The cart's left rear wheel throws soil at the body. Close the wheel's arch with a guard, which also ties the body's parts together there.

Datum: ground, cart's middle, rear edge of the deck. Dimensions read out / forward / up, in mm.

- Wheel: 360 x 160, centre 280 / 204 / 180. Keep 60 mm clear for clinging soil.
- Upper body: lower edge at 449 up, up to 304 out. Its rear wall meets that height at 50 forward.
- Lower skirt: its arch runs level at 449 up as far as 205 forward, bends down 72° on a 250 radius, then runs straight to the sill at 135. The skirt flares to about 386 out there.
- Chassis: an M6 thread at 272 / 188, in a tube whose top is at 444.

The body parts are painted ABS, glued. Sun heats them. Ten a year for this side.

The guard has to follow the skirt's arch, whose bends all run across the cart. One flat sheet can therefore be routed and bent hot, with no mould for ten pieces. A laser would melt the ABS and give off hydrogen cyanide. ABS glues to the ABS body and takes the same paint.

I use 4.76 mm sheet. With the upper face at 449 mm, its underside rests on the chassis tube. The flat top bends down through 72° on a 250 mm radius and ends in a straight leg at 130 mm. The guard stays at least 70 mm from the tyre all round.

The tyre reaches in to 200 mm from the middle, so top and leg reach in to 190. A guard that ended at 255, just inside its screw, would let the inner 55 mm of tread throw soil past it into the body.

The leg's outer edge widens from 330 mm out at the bend to 392 within 100 mm, and runs straight down from there. This keeps it outside the skirt, which flares early: at 184 mm up the skirt is 384 out, and the leg 390. A leg that widened evenly down to its foot would be only 369 out there, and would leave a slot up to about 12 mm wide, with nothing to glue. At the rear, a strip 25 mm wide runs inward to 75 mm from the middle and takes the upper body's rear edge. A short lip beyond it drops by 22°.

The M6 screw has a 9 mm hole, so that the plastic can grow in the sun.

The part in build123d (millimetres):

```python
"""Left rear mudguard."""

import math
from dataclasses import dataclass
from build123d import *

PLATE = 4.76
ROOMY = {6: 9}  # holes in which plastic sheet can be set, and can grow in the sun
WAIST_Z = 449
TUB_REAR = 50
GUARD_FOOT = 130


@dataclass(frozen=True)
class Mudguard:
    """A flat top with a long arch down to the sill at one end and a short drop at the other."""
    top: float
    arch_y: float
    arch_r: float
    arch: float
    drop_y: float
    drop_r: float
    drop: float
    inner: float
    outer: float
    foot: float
    bolt: tuple
    lip: tuple  # outline beyond the drop: across, along, corner radius

    @property
    def way(self):
        return 1 if self.arch_y > self.drop_y else -1

    @property
    def leg(self):
        turn = math.radians(self.arch)
        return (self.top - self.arch_r * (1 - math.cos(turn)) - GUARD_FOOT) / math.sin(turn)


REAR_GUARD = Mudguard(WAIST_Z, 205, 250, 72, TUB_REAR, 20, 22, 190, 330, 392, (272, 188), ((322, 44, 30), (75, 44, 4)))
LIP_RETURN = 25
FLARE_L = 100  # so far beyond its bend the leg has its full width, since the skirt flares early


def spin(profile, mode=Mode.ADD, plane=Plane.XY):
    """Revolves a list of (radius, z) about the plane's normal, in the part that is being built."""
    face = Face(Wire.make_polygon([plane.from_local_coords((r, 0, z)) for r, z in profile]))
    revolve(face, Axis(plane.origin, plane.z_dir), mode=mode)


def outline(corners):
    """A face from corners (x, y) or (x, y, radius)."""
    face = Face(Wire.make_polygon([c[:2] for c in corners]))
    for x, y, *r in corners:
        if r and r[0]:
            face = face.fillet_2d(r[0], [face.vertices().sort_by_distance((x, y, 0))[0]])
    return face if face.normal_at().Z > 0 else -face


def bore(at, along, d, depth, point=False, sink=0):
    """Drills into the part that is being built: from at, along a direction, with the drill's point or a countersink if wanted."""
    r = d / 2
    mouth = [(sink / 2, 0), (r, sink / 2 - r)] if sink else [(r, 0)]
    spin([(0, 0), *mouth, (r, depth), (0, depth + 0.6 * r * point)], Mode.SUBTRACT, Plane(at, z_dir=along))


MINUS_Z = (0, 0, -1)


def mudguard_flats(g):
    """Outlines of the leg and the lip, each as (across, distance beyond its bend, radius), and of the top as (x, y, radius)."""
    lip_x = g.lip[-1][0]
    inner = [(g.inner, g.drop_y + LIP_RETURN, 8), (lip_x, g.drop_y + LIP_RETURN, 4)] if lip_x < g.inner else []
    top = [(g.outer, g.drop_y, 0), (g.outer, g.arch_y, 0), (g.inner, g.arch_y, 0), *inner, (lip_x, g.drop_y, 0)]
    return [(g.outer, 0, 0), (g.foot, FLARE_L, 0), (g.foot, g.leg, 8), (g.inner, g.leg, 4), (g.inner, 0, 0)], [(g.outer, 0, 0), *g.lip, (lip_x, 0, 0)], top


g = REAR_GUARD
side = -1

leg, lip, top = mudguard_flats(g)
with BuildPart() as guard:
    extrude(Pos(0, 0, g.top) * outline(top), PLATE, dir=MINUS_Z)
    for flap, y, r, angle, way in ((leg, g.arch_y, g.arch_r, g.arch, g.way), (lip, g.drop_y, g.drop_r, g.drop, -g.way)):
        hinge = Axis((0, y, g.top - r), (-way, 0, 0))
        revolve(Face(Wire.make_polygon([(flap[0][0], y, g.top), (flap[-1][0], y, g.top), (flap[-1][0], y, g.top - PLATE), (flap[0][0], y, g.top - PLATE)])), hinge, angle)
        flat = Pos(0, y, g.top) * outline([(x, way * along, radius) for x, along, radius in flap])
        add(Solid.extrude(flat, (0, 0, -PLATE)).rotate(hinge, angle))
    bore((*g.bolt, g.top), MINUS_Z, ROOMY[6], PLATE)
    if side < 0:
        mirror(guard.part, Plane.YZ, mode=Mode.REPLACE)

result = guard.part
```
